We need an axle that carries a gear in the middle of a closed plastic gearbox and a wheel on each end outside it. Measure from the gearbox's middle, z = 0.

- The acetal gear is pressed on: bore 3.52 mm, from z = -3.5 to 2.4. It must not creep toward +z, where the box's inner wall begins at z = 3.6 with a 4.1 mm hole, nor toward -z, where the next gear's wheel has its face at z = -4.1.
- The box has a plain bearing on each side, bore 3.15 mm, from 10.0 to 12.8 mm.
- The acetal wheels are pressed on after the box is closed: bore 2.32 mm, 5.5 mm wide, starting at 13.1 mm.

Each 30 mm wheel carries up to 4.5 N, plus 3.6 N sideways at its tread in turns, and more if the toy is dropped. The gear drives with 0.12 N m at most, at 146 rpm. Greased bearings, indoor use. Two per toy, so 200,000 a year, and cheap.

The order of assembly sets the steps. The gear slides on from the -z end, so its seat, 3.6 mm, is thicker than the 3 mm journal, and the journal is thicker than the 2.4 mm wheel seats. Each press fit is 0.08 mm, and nothing scrapes over a bearing surface on its way.

A collar 5 mm across and 1 mm thick stops the gear at z = 2.4. It also can't enter the wall's 4.1 mm hole, and keeps 0.2 mm of play there. Toward -z the press fit alone holds the gear, which is enough, as spur teeth don't push it along.

Turning would waste wire and time at this number. The axle is headed from 3.5 mm wire of C10C, a cold-heading steel. Both ends are extruded in steps, over several dies, as going from 3.5 to 2.3 mm takes 57% off the section, too much for one blow. The last blow upsets the collar. The three seats are headed 0.1 mm thin, at 3.5 and 2.3 mm, and then knurled, to grip the plastic: this raises them to 3.6 and 2.4 mm over the crests. Last, the piece is nickel plated.

The weakest place is the wheel seat's root, about 2.2 mm thick in the knurl's valleys. Bending is (4.5 × 3 + 3.6 × 15) N mm / 1.045 mm³ = 65 MPa, and 0.12 N m on one wheel adds 57 MPa of shear. Both are low for this steel; drops need a test. The whole axle is 37.2 mm long.

The model, in CadQuery:

```python
"""Axle. Knurled under the gear and both wheels; these seats are drawn smooth, at their size over the knurls."""

import cadquery as cq

RUNNING_GAP = 0.3
WHEEL_WIDTH = 5.5
AXLE_D = 3
AXLE_WHEEL_SEAT = 2.4
AXLE_GEAR_SEAT = 3.6
AXLE_COLLAR = (5, 1)
AXLE_GEAR_AT = -3.5
AXLE_GEAR_LENGTH = 5.9
FOOT_BOX_SIDE = 12.8
WHEEL_AT = FOOT_BOX_SIDE + RUNNING_GAP


def axle_profile():
    """A seat for each wheel, a journal inside it, and the gear's seat, which ends at a collar."""
    end, seat, journal, gear = WHEEL_AT + WHEEL_WIDTH, AXLE_WHEEL_SEAT / 2, AXLE_D / 2, AXLE_GEAR_SEAT / 2
    (d, thick), top = AXLE_COLLAR, AXLE_GEAR_AT + AXLE_GEAR_LENGTH
    tip = [(journal, WHEEL_AT - 0.1), (seat, WHEEL_AT + 0.2), (seat, end - 0.5), (seat - 0.3, end), (0, end)]
    return [*((r, -z) for r, z in reversed(tip)), (journal, AXLE_GEAR_AT), (gear, AXLE_GEAR_AT + 0.3), (gear, top), (d / 2, top), (d / 2, top + thick), (journal, top + thick), *tip]


points = axle_profile()

result = cq.Workplane("XZ").polyline(points).close().revolve(360, (0, 0, 0), (0, 1, 0))
```
